This part closes the front of an air cylinder and guides its rod. All positions are from the cylinder's front face, inward.

The body offers a 52 mm seat to 10.5 mm depth, then a 30° ramp down to the 50 mm bore. A DIN 472 52 × 2 ring sits in a groove from 2 to 4.15 mm. Air enters through a 3.5 mm hole in the bore wall at 14.2 mm and must stay free to pass.

It carries a rod seal 20 × 26 × 4, a plain bush 20 × 23 × 10 and an O-ring 48.5 × 2. The rod is 20 mm. In front, a 2.5 mm plate with a 30 mm hole needs centring on the rod axis.

The piston's bumper, 26 to 34 mm in diameter, stops on the inner face at 15.5 mm. Thrust there is 1,963 N in work, about 4 kN in the hardest blow and 2,945 N at proof pressure. We build 600 a year.

Seal, bush and gasket must share one axis, so I turn flange, gasket groove, bush seat and seal groove in one chucking, from 6061-T6, and anodise it.

The part is 17.5 mm long. A 29.6 mm boss stands 2 mm out of the body and centres the plate. The 51.9 mm flange begins level with the ring groove's inner edge at 4.15 mm, so the ring seats with 0.15 mm of play. A matching 30° cone behind the flange stops the collar against the body's ramp.

The O-ring's gland is 1.55 mm deep, which squeezes the 2 mm cord by 22%. Behind the cone the nose is 46 mm across and leaves a 2 mm annular gap to the bore, so air from the side hole gets past. The rod seal sits in front of the bush, in a groove 26 mm across and 4.5 mm wide. The bush is pressed in from the inner face, which leaves flat metal outside it for the bumper to strike.

CAD program (CadQuery, mm):

```python
"""Collar. z runs inward from the boss's outer end, which lies 2 mm in front of the cylinder's front face."""

from math import radians, tan
import cadquery as cq

EDGE = 0.3  # broken edges
LEAD = 0.5  # lead-in chamfers
STROKE = 75
TRAVEL = STROKE + 0.5  # from stop to stop: the middle of the stroke's tolerance, 0 to +1
BODY_L = 40.5 + STROKE
SEAT_D, SEAT_DEPTH = 52, 10.5  # the collar's seat
SEAL_RAMP = 30
FRONT_LIP = 2
RING_GROOVE_W = 2.15
REAR_WALL = 4.5
REAR_RECESS = 1
FLOOR_X = BODY_L - REAR_RECESS - REAR_WALL
RAMP_RUN = 1 / 2 / tan(radians(SEAL_RAMP))  # length for each mm of diameter
RING_GROOVE_END = FRONT_LIP + RING_GROOVE_W
GASKET_GLAND = 1.55
GASKET_GROOVE_W = 2.7
COLLAR_X, COLLAR_PLAY, COLLAR_CONE_D = -2, 0.1, 50.4  # its boss stands out and centres the plate
BOSS_D, NOSE_D, COLLAR_MOUTH_D, COLLAR_LAND_D = 29.6, 46, 21, 20.4
ROD_SEAL_Z, ROD_GROOVE_D, ROD_GROOVE_W = 2, 26, 4.5  # for a pneumatic U-ring 20 x 26 x 4
BUSHING_D = 23
BUSHING_L = 10
FLANGE_Z = (RING_GROOVE_END - COLLAR_X, SEAT_DEPTH + COLLAR_PLAY * RAMP_RUN - COLLAR_X)
CONE_Z = SEAT_DEPTH + (SEAT_D - COLLAR_CONE_D) * RAMP_RUN - COLLAR_X
GASKET_Z = sum(FLANGE_Z) / 2
PISTON_L = 16
BUMPER_T = 3
BUMPER_RECESS = 1.5
BUMPER_PROUD = BUMPER_T - BUMPER_RECESS
PISTON_X = FLOOR_X - BUMPER_PROUD - PISTON_L
COLLAR_L = PISTON_X - BUMPER_PROUD - TRAVEL - COLLAR_X


def turned(*corners):
    """A round piece, from the corners (diameter, z) of its half section, revolved about Z."""
    return cq.Workplane("XZ").polyline([(d / 2, z) for d, z in corners]).close().revolve(360, (0, 0), (0, 1))


def band(inner, outer, z, width):
    """A groove or a plain ring whose middle is at z."""
    return turned((inner, z - width / 2), (outer, z - width / 2), (outer, z + width / 2), (inner, z + width / 2))


def rims(part, d, z):
    """The round edges of diameter d at this height."""
    return [e for e in part.edges("%CIRCLE").vals() if abs(2 * e.radius() - d) < 1e-3 and abs(e.Center().z - z) < 1e-3]


d, (front, rear), seat = SEAT_D - COLLAR_PLAY, FLANGE_Z, COLLAR_L - BUSHING_L
collar = (
    turned((COLLAR_LAND_D, 0), (BOSS_D, 0), (BOSS_D, front), (d, front), (d, rear), (COLLAR_CONE_D, CONE_Z), (NOSE_D, CONE_Z), (NOSE_D, COLLAR_L), (COLLAR_LAND_D, COLLAR_L))
    .cut(band(SEAT_D - 2 * GASKET_GLAND, SEAT_D, GASKET_Z, GASKET_GROOVE_W))
    .cut(cq.Workplane("XY").circle(COLLAR_MOUTH_D / 2).extrude(ROD_SEAL_Z))
    .cut(cq.Workplane("XY", origin=(0, 0, ROD_SEAL_Z)).circle(ROD_GROOVE_D / 2).extrude(ROD_GROOVE_W))
    .cut(cq.Workplane("XY", origin=(0, 0, seat)).circle(BUSHING_D / 2).extrude(BUSHING_L))
)
collar = collar.newObject(rims(collar, BOSS_D, 0) + rims(collar, NOSE_D, COLLAR_L)).chamfer(LEAD)
collar = collar.newObject(rims(collar, d, front) + rims(collar, BUSHING_D, COLLAR_L) + rims(collar, COLLAR_MOUTH_D, 0)).chamfer(EDGE)

result = collar
```
